The vacuum for the loader's moving fork leaves the cabinet through its left wall. From there a free 6 mm hose rises in an arch to the fork and follows every swing. We need the port that takes the line through the wall and starts the hose straight upward.

- Wall: 4 mm painted aluminium with a 10.2 mm hole. The wall's inside is within reach of a spanner during assembly.
- Outside: a rotary push-in fitting with an R1/8 thread, 15.6 mm across, standing upright. It has to turn clear of the wall.
- Inside: a push-in elbow with an M5 thread and a 4 mm shank, on the hole's axis.

The line runs at -60 to -80 kPa, and the hose tugs at the fitting with each stroke. The outside is wiped with isopropanol. Yearly need: 200.

The line has to turn from level to upright, and a single piece does it without another joint to leak. It is turned from 6061 bar; only the flat and its pipe thread are milled.

The 18 mm body seats on the wall and spreads the hose's tug round the hole. An M10 x 1 stem, 11 mm long, passes through. Wall and a 5 mm nut take 9 mm of it, so the elbow seats on the stem and not on the nut. The thread's relief, 2 mm wide, lies inside the wall.

A flat 7 mm from the axis faces up. It is 11.3 mm wide, just enough for the G1/8 thread. That thread's axis stands 14.5 mm off the wall, which leaves 14.5 - 7.8 = 6.7 mm beside the fitting. The hole is 10 mm deep and runs 3 mm past the body's axis, so the 4.2 mm passage opens fully into it.

CAD program (FreeCAD, mm):

```python
"""Hose port. z = 0 seats on the left wall; the flat faces +x."""

import FreeCAD as App
import Part
from FreeCAD import Vector

BACK = Vector(-1, 0, 0)
M5 = 5
RELIEF = {3: (2.3, 1.2), 5: (3.8, 1.6), 10: (8.5, 2), 25: (22.8, 3)}  # neck and width of a thread relief
PIPE_D = 9.728
PIPE_DEPTH = 10
WALL = 4
PORT_D = 18
PORT_OUT = 22
PORT_AXIS = 14.5
PORT_FLAT = 7
PORT_EDGE = 1
PORT_THREAD = 10
GALLERY_D = 4.2
PORT_STEM = WALL + 7


def disc(d, z0, z1):
    return Part.makeCylinder(d / 2, z1 - z0, Vector(0, 0, z0))


def threaded_foot(d, length, shoulder=0):
    """A thread below the shoulder, with its relief and lead-in."""
    (neck, relief), tip = RELIEF[d], shoulder - length
    lead = (d - neck) / 2
    lead_in = Part.makeCone(neck / 2, d / 2, lead, Vector(0, 0, tip))
    thread = disc(d, tip + lead, shoulder - relief)
    return lead_in.multiFuse([thread, disc(neck, shoulder - relief, shoulder)])


port = disc(PORT_D, 0, PORT_OUT)
rim = [e for e in port.Edges if abs(e.CenterOfMass.z - PORT_OUT) < 1e-6]
port = port.makeChamfer(PORT_EDGE, rim)
port = port.fuse(threaded_foot(PORT_THREAD, PORT_STEM)).removeSplitter()  # M10 x 1
port = port.cut(Part.makeBox(PORT_D - PORT_FLAT, 2 * PORT_D, PORT_OUT, Vector(PORT_FLAT, -PORT_D, 0)))
port = port.cut(Part.makeCylinder(PIPE_D / 2, PIPE_DEPTH, Vector(PORT_FLAT, 0, PORT_AXIS), BACK))
port = port.cut(disc(M5, -PORT_STEM, -WALL))  # M5 port
port = port.cut(disc(GALLERY_D, -WALL, PORT_AXIS))

result = port.removeSplitter()
Part.show(result)
```
